- Frame of a panning camera head that turns round a fixed column; it carries a camera pod on each side. It may flood. 25 a year.
- Datum: the pan axis at the head's foot, z up, y aft.
- Column: Ø38 up to z 89, put in from below.
- Upper bearing: 37 outside, z 90 to 97. The lower one sits in a ring under the foot, held by four 2.9 tapping screws on a 52 circle, at 45 degrees.
- Drive: a metal plate 32 × 16 × 4, its corners rounded to 4 mm, at z 97.5 to 101.5 turns the head with up to 2 N m.
- Stop: a Ø3 pin points forward from the column at z 73, its tip 24 from the axis. The head must stop 171 degrees each way.
- Pods: inner sides at x ±27.2; each hooks behind the core at y 28, with 2.9 screws at x ±20.5, z 45 and 67. A 3 mm lead crosses at y 24, z 56.
- A hand pushes aft with 60 N at z 67.

Bearing seat, drive pocket, stop and pod mounts all lie round one axis and face different ways. Printing them as one PA12 piece keeps them in line and needs no mould.

The core is a box of 54 × 56 mm and 79 mm high, with 2 mm walls. Its back carries on up to a roof over the column. A 41 mm way lets the column in from below with 1.5 mm all round.

The roof holds the upper bearing in a seat 0.07 mm under size. A print varies by about 0.2 mm either way, so straight from the printer the bearing might sit loose or not go in. The seat is therefore printed at 36.4 mm, which leaves at least 0.3 mm of the diameter to cut, and then bored to 36.93 mm with its lead-in, from below and centred on the column's way. Above it a pocket takes the drive plate. The plate's round corners leave 24 mm of each long side straight, and half of that bears. At 2 N m the long sides press with about 125 N each on 48 mm², some 2.6 MPa and twice that at the ends, which nylon bears easily.

A lug at the back meets the stop pin from either side. Its flanks are set back by the pin's radius, so both ends fall at 171 degrees.

Bosses for the ring's and pods' screws grow from the walls. A 28 × 44 mm window opens the front.

The ring's two front bosses stand in the round corners. By itself each would meet the wall in a neck only 2.7 mm wide and 12 mm high, which a screw driven with 0.5 N m would bend at about 34 MPa, and printed PA12 breaks at some 48 MPa. So each has a 4 mm web out to x ±24.1, inside the wall. Even if the web took all the torque, it would bend at only 16 MPa. A window 32 mm wide would also cut these bosses to 1.2 mm from their pilot holes. At 28 mm it passes them by 0.4 mm and leaves their full 2.85 mm.

CAD program (CadQuery, mm):

```python
"""Head core."""

import math
import cadquery as cq


def polar(radius, angle):
    return radius * math.cos(math.radians(angle)), radius * math.sin(math.radians(angle))


def circle_of(pcd, count, start=0):
    return [polar(pcd / 2, start + 360 * k / count) for k in range(count)]


SIDES = (-1, 1)
PILOT = {2.2: 1.7, 2.9: 2.3, 3.5: 2.8}  # for tapping screws
PRESS_PLASTIC = 0.07  # of the bored seat; 0.6 gives the model to print, with stock for boring
LEAD_IN = 0.4
NECK_BEARING = (25, 37, 7)
HUB_T = 4
HUB_GAP = 0.5
PAN_HUB, PAN_HUB_R = (32, 16), 4
PAN_STOP = 171
PAN_PIN = (3, 10)
COLLAR_SCREWS = circle_of(52, 4, 45)
CORE_SIZE, CORE_H, ROOF_ZS, TOP_SEAT = (54, 56), 79, (93, 103), 90
COLUMN_D = 38
COLUMN_SCREW_Z = 73  # height of the stop pin in the column
PAN_HUB_Z = TOP_SEAT + NECK_BEARING[2] + HUB_GAP
POD_LUG_X = 20.5
POD_LUG_ZS = (45, 67)
POD_WAY = (24, 56)


def cylinder(d, z0, z1, spots=((0, 0),)):
    return cq.Workplane("XY", origin=(0, 0, z0)).pushPoints(spots).circle(d / 2).extrude(z1 - z0)


def core_block(inset, height):
    return (
        cq.Workplane("XY")
        .rect(CORE_SIZE[0] - 2 * inset, CORE_SIZE[1] - 2 * inset)
        .extrude(height)
        .edges("|Z and <Y").fillet(17 - inset)
        .edges("|Z and >Y").fillet(4 - inset)
    )


x, y = CORE_SIZE[0] / 2, CORE_SIZE[1] / 2

core = core_block(0, CORE_H).faces(">Z").edges().fillet(3).cut(core_block(2, CORE_H - 3))

roof = (
    cq.Workplane("XY", origin=(0, 0, ROOF_ZS[0]))
    .polyline([(-22, -27), (22, -27), (24, y - 1), (-24, y - 1)]).close()
    .extrude(ROOF_ZS[1] - ROOF_ZS[0])
    .edges("|Z and <Y").fillet(8)
    .edges("|Z and >Y").fillet(3)
)
back = cq.Workplane("XY", origin=(0, 14, CORE_H - 2)).box(
    46, y - 15, ROOF_ZS[0] + 3 - CORE_H, centered=(True, False, False)
)
slope = (
    cq.Workplane("YZ")
    .polyline([(9, ROOF_ZS[1] + 1), (y + 1, ROOF_ZS[1] + 1), (y + 1, ROOF_ZS[0] - 1)]).close()
    .extrude(x, both=True)
)
core = core.union(roof).union(back).cut(slope)

seat_d = NECK_BEARING[1] - PRESS_PLASTIC
lead_in = cq.Solid.makeCone(seat_d / 2 + LEAD_IN, seat_d / 2, LEAD_IN, pnt=cq.Vector(0, 0, TOP_SEAT))
hub_pocket = (
    cq.Workplane("XY", origin=(0, 0, PAN_HUB_Z - 1))
    .rect(PAN_HUB[0] + 0.2, PAN_HUB[1] + 0.2)
    .extrude(HUB_T + 1)
    .edges("|Z").fillet(PAN_HUB_R + 0.1)
)
core = (
    core.cut(cylinder(COLUMN_D + 3, 0, TOP_SEAT))
    .union(cylinder(NECK_BEARING[1] + 5, TOP_SEAT, ROOF_ZS[0] + 1))
    .cut(cylinder(seat_d, TOP_SEAT, TOP_SEAT + NECK_BEARING[2]))
    .cut(cq.Workplane(obj=lead_in))
    .cut(cylinder(31, TOP_SEAT, PAN_HUB_Z))
    .cut(hub_pocket)
)

# the lug that the pan's stop meets from either side
pin_x, pin_y = polar(PAN_PIN[0] / 2, PAN_STOP - 180)
flank = [(u - pin_x, v - pin_y) for u, v in (polar(r, PAN_STOP - 90) for r in (COLUMN_D / 2 + 1.8, y - 1))]
stop_lug = (
    cq.Workplane("XY", origin=(0, 0, COLUMN_SCREW_Z - 5))
    .polyline([(s * u, v) for s in SIDES for u, v in flank[::s]]).close()
    .extrude(CORE_H + 3 - COLUMN_SCREW_Z)
)
core = core.union(stop_lug)

core = core.union(cylinder(8, 0, 12, COLLAR_SCREWS))
for u, v in COLLAR_SCREWS:
    reach = x - 1 if v > 0 else x - 2.9  # a web ends inside the wall, which is rounder in front
    web = cq.Workplane("XY").box(reach - abs(u), 4, 12, centered=(True, True, False))
    core = core.union(web.translate(((u + math.copysign(reach, u)) / 2, v, 0)))
core = core.cut(cylinder(PILOT[2.9], 0, 10, COLLAR_SCREWS))

# the window passes between the front bosses
window = cq.Workplane("XZ", origin=(0, -18, 24)).rect(28, 44).extrude(15).edges("|Y").fillet(3)
core = core.cut(window)

lugs = [(s * POD_LUG_X, z) for s in SIDES for z in POD_LUG_ZS]
core = (
    core.union(cq.Workplane("XZ", origin=(0, y - 1, 0)).pushPoints(lugs).circle(3.5).extrude(8))
    .cut(cq.Workplane("XZ", origin=(0, y, 0)).pushPoints(lugs).circle(PILOT[2.9] / 2).extrude(8))
    .cut(cq.Workplane("YZ").pushPoints([POD_WAY]).circle(2.5).extrude(x, both=True))
)

result = core
```
